- Couples a motor's turning bell to a gearbox pinion: 2.0 N m, both ways, up to 1,800 rpm.
- Datum: the bell's face, z = 0, positive towards the gearbox.
- Bell: four M3 threads on a 25 mm circle from 45°, 6 mm deep; a central pin, 3 mm across and 6 mm high.
- Pinion: eight teeth, module 1.5, 25°, shift +0.25, 15.6 mm over the tips, ending at z = 1.6. In that end a 4 mm bore, 6 mm deep, clears the motor's pin, and the tips are chamfered there by 1.2 mm on radius. It has its own bearing, and neither side may load the other's.
- The motor is fitted blind, by sliding it onto the pinion.
- Room: a carrier with a 37 mm bore turns round it; planet gears begin at z = 6.4.
- Greased. Six made a year.

The pinion's own teeth can serve as a spline, so the hub needs only a matching hole. All eight teeth share the torque: 2.0 / (8 × 0.006) = 42 N each. The hole has 0.2 mm of play on tooth thickness, which lets the two shafts sit slightly off line without loading each other's bearings. The chamfer at its mouth is only 12 mm across, inside the pinion's tips, so it doesn't guide them. In the blind fit the motor's pin enters the pinion's bore first, which brings the two within 0.5 mm of each other. The teeth enter only within about 0.1 mm, half their play, so the motor is then shifted about by hand, under light pressure, while the gearbox's output is turned slowly, until they drop in; they line up once in every eighth of a turn of the pinion.

The hub is a disc of 6061-T6, 35 mm across, laser-cut and then milled. Spline, pilot hole and screw holes are cut in one set-up, so they share a centre. The spline is 4 mm deep, which leaves a 1 mm floor with a 3.03 mm hole that centres on the motor's pin.

Four M3 screws in close 3.1 mm holes carry the torque into the bell. Their heads sink 2 mm. At 5 mm thick, the hub stays 1.4 mm clear of the planets.

CAD program (CadQuery, mm):

```python
"""Sun hub. Screwed to the motor's bell; drives the sun, which is the gearbox's pinion, by all eight of its teeth.

Drawn the other way up from the brief: here z = 0 is the face towards the gearbox, with the spline's mouth, and z = 5 lies on the bell.
"""

from math import acos, cos, degrees, radians, sin, tan
import cadquery as cq

LEAD_IN = 0.5  # chamfer at the spline's mouth
SNUG = 0.03
BOLTS, BOLT_PHASE = 4, 45  # the screws into the bell, and the angle of the first
M3_FITTED = 3.1
M3_CBORE = 6.2
MODULE, PRESSURE_ANGLE, SHIFT = 1.5, 25, 0.25  # the sun's teeth are shifted out
SUN_TEETH = 8
PLANETS = 3
SPLINE_PLAY = 0.2
POST_PHASE = 90
PIN_PHASE = POST_PHASE - 180 / PLANETS
MOTOR_PIN_D = 3
BELL_BOLT_R = 12.5
HUB_D, HUB_T, SPLINE_DEPTH = 35, 5, 4  # the hub's floor is centred on the motor's pin
SPLINE_BORE, SPLINE_FLANK_R, SPLINE_END_R = 11, 7, 8
HUB_SCREW_SEAT = 2


def polar(r, angle):
    return r * cos(radians(angle)), r * sin(radians(angle))


def spline():
    """The hole in the hub that takes the sun's teeth."""
    pitch_r, step, at_pitch = MODULE * SUN_TEETH / 2, 360 / SUN_TEETH, radians(PRESSURE_ANGLE)
    base_r = pitch_r * cos(at_pitch)
    thickness = radians(step) * pitch_r / 2 + 2 * SHIFT * MODULE * tan(at_pitch) + SPLINE_PLAY
    low, high, crest = SPLINE_BORE / 2, SPLINE_FLANK_R, SPLINE_END_R

    def half_angle(r):
        roll = acos(base_r / r)
        return degrees(thickness / (2 * pitch_r) + tan(at_pitch) - at_pitch - tan(roll) + roll)

    steps = [low + (high - low) * share for share in (0, 0.15, 0.4, 0.7, 1)]
    outline = cq.Workplane("XY").moveTo(*polar(low, PIN_PHASE - half_angle(low)))
    for k in range(SUN_TEETH):
        middle = PIN_PHASE + k * step
        rise = [polar(r, middle - half_angle(r)) for r in steps]
        fall = [polar(r, middle + half_angle(r)) for r in reversed(steps)]
        outline = (
            outline.threePointArc(rise[1], rise[2])
            .threePointArc(rise[3], rise[4])
            .threePointArc(polar(crest, middle), fall[0])
            .threePointArc(fall[1], fall[2])
            .threePointArc(fall[3], fall[4])
            .threePointArc(polar(low, middle + step / 2), polar(low, middle + step - half_angle(low)))
        )
    return outline.close()


lead_in = cq.Solid.makeCone(SPLINE_BORE / 2 + LEAD_IN, SPLINE_BORE / 2 - LEAD_IN, 2 * LEAD_IN)

hub = (
    cq.Workplane("XY")
    .circle(HUB_D / 2)
    .extrude(HUB_T)
    .cut(spline().extrude(SPLINE_DEPTH))
    .cut(cq.Workplane(obj=lead_in))
    .faces("<Z")
    .workplane(origin=(0, 0, 0))
    .hole(MOTOR_PIN_D + SNUG)
    .polarArray(BELL_BOLT_R, BOLT_PHASE, 360, BOLTS)
    .cboreHole(M3_FITTED, M3_CBORE, HUB_SCREW_SEAT)
)

result = hub
```
